On the wearer's left side, this shell passes the reaction of an exoskeleton's hip drive, 35 N m and at peak 152 N m, into the trunk. From the hip axis and the body's middle plane, it bolts to a flat mount 192 mm out with M5 screws at heights 82, 98, 173 and 173 mm, respectively 10, 13, 9 and 26 mm to the front and rear of the axis, while straps are riveted on 122 mm out, at heights 170 and 288 mm in front and 222 and 338 mm behind. The thigh must be free to rise past level in front, the arms must hang freely above 400 mm, and 20 a year are worn over clothing, indoors.

A tall shell keeps the pressure low: with the chest strap 288 mm above the hip, 35 N m needs only 122 N there. At the peak of 152 N m it is 528 N, less what the waist strap takes.

The shape is curved both ways and only 20 are needed a year, so I vacuum-form it over a single mould and trim it on the router. Polypropylene is tough and gives a little against the ribs. The 6 mm sheet is about 4.2 mm thick once drawn.

The trunk is rounded and the mount is flat, so the shell pushes out a bulge with a flat face. This is 48 mm wide at its foot and 84 mm at its top, to surround all eight screws. Its flanks spread by 18 mm in 60 mm of depth, and its foot by more, so the part leaves the mould and the sheet isn't overstretched.

The shell runs from 8 mm below the hip axis to about 385 mm above. Its lower front is cut back, so that the thigh can rise. Front and rear stay open for the straps to draw in.

CAD program (build123d, mm):

```python
"""Left shell. X runs outward from 60 mm beside the body's middle plane, Y to the rear from 10 mm behind the hip axis, and Z up from that axis."""

import math
from functools import cache
from typing import NamedTuple
from build123d import *

RIVET_HOLE = 4.2


class Bend(NamedTuple):
    """A straight run, then a bend toward the top face; skew slants the bend line."""

    run: float
    angle: float
    radius: float
    skew: float = 0


WIDE_WEB = 38
BACK_WEB = 50
FOLD_R = 1.5
FRONT_STRAPS = {
    "Chest strap": (288, 60, (Bend(90, 48, 15, 8), Bend(45, -27, 15, -18)), 74),
    "Waist strap": (170, 101, (Bend(124, -180, 2 * FOLD_R),), 96),
}
SHELL_SHEET, SHELL_THINNING = 6, 0.695  # what is left of the sheet once it is drawn
SHELL_CENTRE, SHELL_WALL, SHELL_OPEN = (60, 10), SHELL_SHEET * SHELL_THINNING, 38  # the front and rear edges lie SHELL_OPEN outside the centre
SHELL_ROWS = [(-50, 128, 112), (40, 123, 113), (130, 111, 111), (200, 107.5, 110), (300, 112, 112), (430, 121, 117)]  # height, half width, half depth
SHELL_EDGE = [(-118, 325, 0), (-70, 352, 70), (70, 386, 120), (118, 384, 0), (118, 190, 0), (62, 120, 60), (32, -8, 34), (-52, -8, 30), (-70, 100, 45), (-118, 128, 0)]  # side view
BULGE_FACE, BULGE_Z, BULGE_HALF, BULGE_R = 192, (68, 186), (24, 42), 14  # the flat that the shell pushes out toward the mount: its foot and its top
BULGE_FLARE, BULGE_DEPTH, BULGE_EDGE, BULGE_BLEND = (45, 18, 10), 60, 2, 9  # how far its foot, flanks and top spread in that depth; its inner edge, and its outer blend
SHELL_SCREWS = [(way * y, z) for y, z in ((10, 82), (13, 98), (9, 173), (26, 173)) for way in (-1, 1)]  # far apart, as they take the hip's torque
SHELL_HOLE = 5.1
REAR_STRAPS, SHELL_RIVET_X = {"Upper": (338, BACK_WEB), "Lower": (222, WIDE_WEB)}, 62  # height, width


def level(z, down=False):
    """The plane at height z; with down, its normal points to -Z and X stays."""
    return Plane((0, 0, z), (1, 0, 0), (0, 0, -1 if down else 1))


def outline(corners):
    """A flat face inside corners (x, y, radius)."""
    with BuildSketch() as sketch:
        with BuildLine():
            Polyline([c[:2] for c in corners], close=True)
        make_face()
        for x, y, radius in corners:
            if radius:
                fillet(sketch.vertices().sort_by_distance((x, y, 0))[0], radius)
    face = sketch.face()
    return face if face.normal_at().Z > 0 else -face


def both_sides(corners):
    """Corners on the +X side, followed by their mirror images."""
    return corners + [(-x, y, radius) for x, y, radius in reversed(corners)]


@cache
def shell_skin(inset=0):
    """The trunk's form, lofted through its rows; the left shell is its +X side."""
    with BuildPart() as part:
        for z, half_width, half_depth in SHELL_ROWS:
            with BuildSketch(level(z)):
                add(Face(Wire([Edge.make_ellipse(half_width - inset, half_depth - inset, start_angle=-180, end_angle=180)])))
        loft()
    return part.part


def shell_side_view():
    return Plane.YZ * outline(SHELL_EDGE)


def on_shell(axis, inset=0):
    """Where the axis leaves the trunk's form, and the outward normal there."""
    point, normal = max(shell_skin(inset).find_intersection_points(axis), key=lambda hit: hit[0].dot(axis.direction))
    return point, normal if normal.dot(axis.direction) > 0 else -normal


def shell_rivet(way, z):
    """Looks outward, with X toward the shell's nearer edge. way: -1 at the front, 1 at the rear."""
    point, normal = on_shell(Axis((SHELL_RIVET_X, 0, z), (0, way, 0)))
    return Location(Plane(point, normal * normal.X - Vector(1, 0, 0), normal))


def shell_rivets():
    return [shell_rivet(-1, z) for z, *_ in FRONT_STRAPS.values()] + [shell_rivet(1, z) for z, _ in REAR_STRAPS.values()]


def bulge_outline(inset, spread=0):
    """The bulge's flat, from the hip axis, with X to the rear and Y up; spread is the share of its flare."""
    (low, top), (narrow, wide), (foot, flank, ledge) = BULGE_Z, BULGE_HALF, (flare * spread - inset * math.hypot(1, flare / BULGE_DEPTH) for flare in BULGE_FLARE)
    taper = (wide - narrow) / (top - low)
    return outline(both_sides([(narrow + flank - foot * taper, low - foot, BULGE_R - inset), (wide + flank + ledge * taper, top + ledge, BULGE_R - inset)]))


@cache
def shell_form(inset=0):
    """The trunk's form with the bulge blended into it."""
    face = BULGE_FACE - SHELL_CENTRE[0]
    with BuildPart() as bulge:
        for depth in (inset, BULGE_DEPTH):
            with BuildSketch(Plane.YZ.offset(face - depth)):
                with Locations((-SHELL_CENTRE[1], 0)):
                    add(bulge_outline(inset, depth / BULGE_DEPTH))
        loft(ruled=True)
        fillet(bulge.faces().sort_by(Axis.X)[-1].edges(), BULGE_EDGE + SHELL_WALL - inset)
    with BuildPart() as part:
        add(shell_skin(inset))
        add(bulge.part)
        fillet(part.edges(Select.NEW), BULGE_BLEND + inset)
    return part.part


def shell_screws():
    """The places of the holes in the bulge's flat, looking outward."""
    return [Location(Plane((BULGE_FACE - SHELL_CENTRE[0], y - SHELL_CENTRE[1], z), (0, 0, 1), (1, 0, 0))) for y, z in SHELL_SCREWS]


@cache
def make_left_shell():
    with BuildPart() as part:
        add(shell_form())
        add(shell_form(SHELL_WALL), mode=Mode.SUBTRACT)
        extrude(Pos(SHELL_OPEN, 0, 0) * shell_side_view(), 150, dir=(1, 0, 0), mode=Mode.INTERSECT)
        for places, d in ((shell_rivets(), RIVET_HOLE), (shell_screws(), SHELL_HOLE)):
            with Locations(places):
                Hole(d / 2, 2 * SHELL_WALL)
    return part.part


result = make_left_shell()
```
